- Moves a switchgear truck along a fixed, hand-cranked steel screw, Tr22 × 5 left-hand.
- Datum: the screw's axis. The truck's floor, 3 mm steel, has its upper face 27 mm below, with two Ø9 holes 44 mm apart across the axis.
- A steel cover leaves a space 68 mm wide and 46.5 mm high above that floor.
- At the end of travel a Ø30 collar on the screw runs against the nut's rear face.
- Thrust: 700 N while the contacts engage, 6 kN if someone forces the crank against the collar.
- Forty turns a stroke, a few strokes a year, greased seldom. Annual need: 300.

A steel screw with little grease wants a softer partner that doesn't seize, so the nut is tin bronze CuSn12. I mill it as a plain block, 65 mm wide, 45 mm high and 35 mm long, which clears the cover by 1.5 mm.

The length gives seven turns of thread. With 2.5 mm of flank on a mean diameter of 19.5 mm, they offer about 1070 mm². That is 0.7 MPa in normal use and under 6 MPa when the crank is forced.

The block stands on the floor and reaches 18 mm above the axis, so its rear face backs the whole Ø30 collar. Two M8 threads, 17 mm deep, enter from below at 22 mm to each side. They leave about 9 mm of bronze to the screw thread. The thread's root is cut to Ø22.5, so the screw bears on its flanks and not on its crests.

The model, in CadQuery:

```python
"""Lead nut. The origin lies on the screw's axis, in the nut's front face; z runs rearward and y down, to the truck's floor."""

from math import radians, tan
import cadquery as cq

T_PLATE = 3
SCREW_Z = 616
TRAY_Z = (586, 642)
SCREW_D = 22
SCREW_LEAD = 5
NUT_LENGTH = 35
NUT_BLOCK = (65, 45)
END_PLAY = 0.2

TRAY_FLOOR = TRAY_Z[0] + T_PLATE
NUT_BOLTS = [(22, 0), (-22, 0)]

FLANK, THREAD_CLEAR = 15, 0.25
SCREW_ROOT, NUT_ROOT = (SCREW_D - SCREW_LEAD) / 2 - THREAD_CLEAR, SCREW_D / 2 + THREAD_CLEAR
ROOT_WIDTH = SCREW_LEAD / 2 + END_PLAY - (SCREW_LEAD / 2 + 2 * THREAD_CLEAR) * tan(radians(FLANK))


def thread_groove(root, crest, turns, phase=0):
    """A left-hand trapezoidal groove from its root radius out through the crest, one copy a lead."""
    half = ROOT_WIDTH / 2, ROOT_WIDTH / 2 + abs(crest - root) * tan(radians(FLANK))
    helix = cq.Wire.makeHelix(SCREW_LEAD, SCREW_LEAD, (SCREW_ROOT + NUT_ROOT) / 2, lefthand=True)
    groove = (
        cq.Workplane("XZ")
        .polyline([(root, -half[0]), (crest, -half[1]), (crest, half[1]), (root, half[0])])
        .close()
        .sweep(helix, isFrenet=True)
        .val()
    )
    return cq.Workplane().newObject(
        [groove.moved(cq.Location((0, 0, SCREW_LEAD * (k + phase)), (0, 0, 1), 45)) for k in turns]
    )


NUT_FLOOR, NUT_TAP = SCREW_Z - TRAY_FLOOR, 17

nut = (
    cq.Workplane("XY")
    .moveTo(0, NUT_FLOOR - NUT_BLOCK[1] / 2)
    .rect(*NUT_BLOCK)
    .moveTo(0, 0)
    .circle((SCREW_D - SCREW_LEAD) / 2)
    .extrude(NUT_LENGTH)
)
nut = nut.cut(
    thread_groove(NUT_ROOT, (SCREW_D - SCREW_LEAD) / 2 - 0.3, range(-1, NUT_LENGTH // SCREW_LEAD), 0.5)
)

# tapped holes for the bolts through the tray floor
bolt_holes = (
    cq.Workplane("XZ", origin=(0, NUT_FLOOR, NUT_LENGTH / 2))
    .pushPoints(NUT_BOLTS)
    .circle(8 / 2)
    .extrude(NUT_TAP)
)

result = nut.cut(bolt_holes)
```
